The last gear of a vacuum robot's brush drive, made 60,000 times a year, also carries and turns one end of the brush roller. Along its axis, with z = 0 at the motor's mounting face and z pointing away from the roller, a bronze bush with an 8 mm bore runs from −6 to 2 mm, a post in the cover ends at 7.5, and a driving pinion with 20 teeth of module 0.8 lies 18.4 mm off the axis between 2.4 and 7.9; the roller's square socket, 5.85 mm across and 8 deep, opens at −6.5. It turns at 1,230 rpm with 0.042 N·m and 0.26 at a jam, dust reaches its roller end, and the user removes the roller by lowering the far end and tilting it off.

The centre distance and the pinion fix 26 teeth of module 0.8. Acetal runs well on greased teeth and in a bronze bush, and moulding makes gear, journal and coupling in one piece, so nothing can slip between them.

The teeth are 4.8 mm wide and stay within the pinion's width. At a jam they carry 0.26 N·m / 10.4 mm = 25 N. The 7.9 mm journal has 0.1 mm of clearance in the bush. An 11 mm shoulder and the cover's post hold the gear endwise with 0.4 mm of play in all.

The coupling is a 5.6 mm square, 5 mm long. Its sides taper by 7°, so that the roller can tilt off it. At its root a jam causes about 8 MPa of shear.

Two blind bores, 2.8 mm wide from the gear's face and 2.4 mm from the plug's end, and a ring-shaped recess in the gear's face keep most sections between 2 and 3 mm, which limits sink and distortion of the teeth.

Between the bores, from z = −3 to −1, stands a closed wall 2 mm thick. A single bore right through would let dust from the roller's socket into the greased gears, past a gap of up to 0.4 mm at the cover's post.

The part in CadQuery (millimetres):

```python
"""Roller gear. z = 0 is the motor's mounting face, and z points away from the roller. The square plug is tapered, so that the roller tilts off it."""

import math
import cadquery as cq

THIN = 2
COARSE = 0.8
ROLLER_TEETH = 26
ROLLER_PLUG = 5.6
PLUG_END = -11.2
ROLLER_JOURNAL = 8


def polar(r, angle):
    return r * math.cos(math.radians(angle)), r * math.sin(math.radians(angle))


def up(z):
    return cq.Workplane("XY", origin=(0, 0, z))


def down(z):
    return cq.Workplane("YX", origin=(0, 0, z))


def teeth(plane, count, module):
    """Involute spur teeth of 20 degrees, one of them on +x, each thinned by a tenth of the module."""
    alpha, pitch = math.radians(20), module * count / 2
    base, tip, root = pitch * math.cos(alpha), pitch + module * 0.95, pitch - module * 1.25

    def half(r):
        a = math.acos(base / r)
        return math.degrees((math.pi / 2 - 0.1) / count + math.tan(alpha) - alpha - math.tan(a) + a)

    flank = [(r, half(r)) for r in (base, (base + tip) / 2, tip)]
    foot = flank[0][1]
    outline = plane.moveTo(*polar(base, -foot))
    for k in range(count):
        middle = 360 * k / count
        rise = [polar(r, middle - a) for r, a in flank]
        fall = [polar(r, middle + a) for r, a in flank[::-1]]
        following = middle + 360 / count - foot
        outline = (
            outline.threePointArc(rise[1], rise[2])
            .lineTo(*fall[0])
            .threePointArc(fall[1], fall[2])
            .lineTo(*polar(root, middle + foot))
            .lineTo(*polar(root, following))
            .lineTo(*polar(base, following))
        )
    return outline.close()


plug = cq.Sketch().rect(ROLLER_PLUG, ROLLER_PLUG).vertices().fillet(0.8)

gear = (
    teeth(up(THIN + 0.5), ROLLER_TEETH, COARSE).extrude(4.8)
    .union(down(THIN + 0.5).circle(11 / 2).extrude(0.3))
    .union(down(THIN + 0.2).circle((ROLLER_JOURNAL - 0.1) / 2).extrude(THIN + 0.2 + 5.2))
    .union(down(-5.2).circle((ROLLER_JOURNAL - 0.1) / 2).extrude(1, taper=8))
    .union(down(-6.2).placeSketch(plug).extrude(-6.2 - PLUG_END, taper=7))
    .cut(up(THIN + 2.5).circle(7.4).circle(3.6).extrude(2.8))
    .cut(down(THIN + 5.3).circle(2.8 / 2).extrude(THIN + 5.3 + 1, taper=0.7))
    # the wall left between the bores keeps dust out of the gears
    .cut(up(PLUG_END).circle(2.4 / 2).extrude(-3 - PLUG_END, taper=0.7))
)

result = gear
```
